- Carries the thrust of an air piston to a separately guided table: 491 N, reversing with every stroke.
- Datum: bore axis, z up, x along the stroke.
- Table side: a slot 12.05 wide in x crosses a 22 mm round hub. Its mouth is at z 35.2 and its floor at z 41.5. An M4 × 12 screw comes down the middle, its head seated at z 44.5.
- Piston side: an aluminium roof from z 30.3 to 34, with a slot 12.1 in x and 19 in y, corners of radius 3.2, and a 0.4 lead at the top.
- The two sides may sit 1 mm apart sideways and a few tenths in height; the pin must not force them together.
- A strip passes below, its top at z 27.3.
- 2,000 a year.

A round pin would meet the slot along a line, and the slot is soft aluminium. A flat key spreads the load: 10 mm wide on 3.3 mm of roof below the lead, 491 N makes about 15 MPa.

The pin is 12 mm along the stroke, which leaves 0.1 mm of play in the piston's slot and 0.05 in the hub's. Across the stroke it is 10 mm, while the slot is straight for 12.6, so it can float 1.3 mm to each side before it meets a corner. It hangs down to z 29: 1.3 mm past the roof, so small changes in height do not matter, and still 1.7 mm above the strip.

It is sawn from bright flat bar of free-cutting steel, whose drawn sides serve as the thrust faces untouched. The ends are faced, with 0.5 mm chamfers to find the slots. An M4 thread goes right through, and the screw engages 9 mm of it.

The part in CadQuery (millimetres):

```python
"""Drive pin. Its flanks take the thrust; it floats up, down and sideways in the piston's slot."""

import cadquery as cq

LEAD = 0.5  # lead-in chamfers
DRIVE_PIN_L = 12
DRIVE_PIN_W = 10
DRIVE_PIN_Z0, DRIVE_PIN_Z1 = 29, 41.5

result = (
    cq.Workplane("XY", origin=(0, 0, DRIVE_PIN_Z0))
    .box(DRIVE_PIN_L, DRIVE_PIN_W, DRIVE_PIN_Z1 - DRIVE_PIN_Z0, centered=(True, True, False))
    .edges("|Y")
    .chamfer(LEAD)
    .faces(">Z")
    .workplane(centerOption="CenterOfBoundBox")
    .hole(4)
)
```
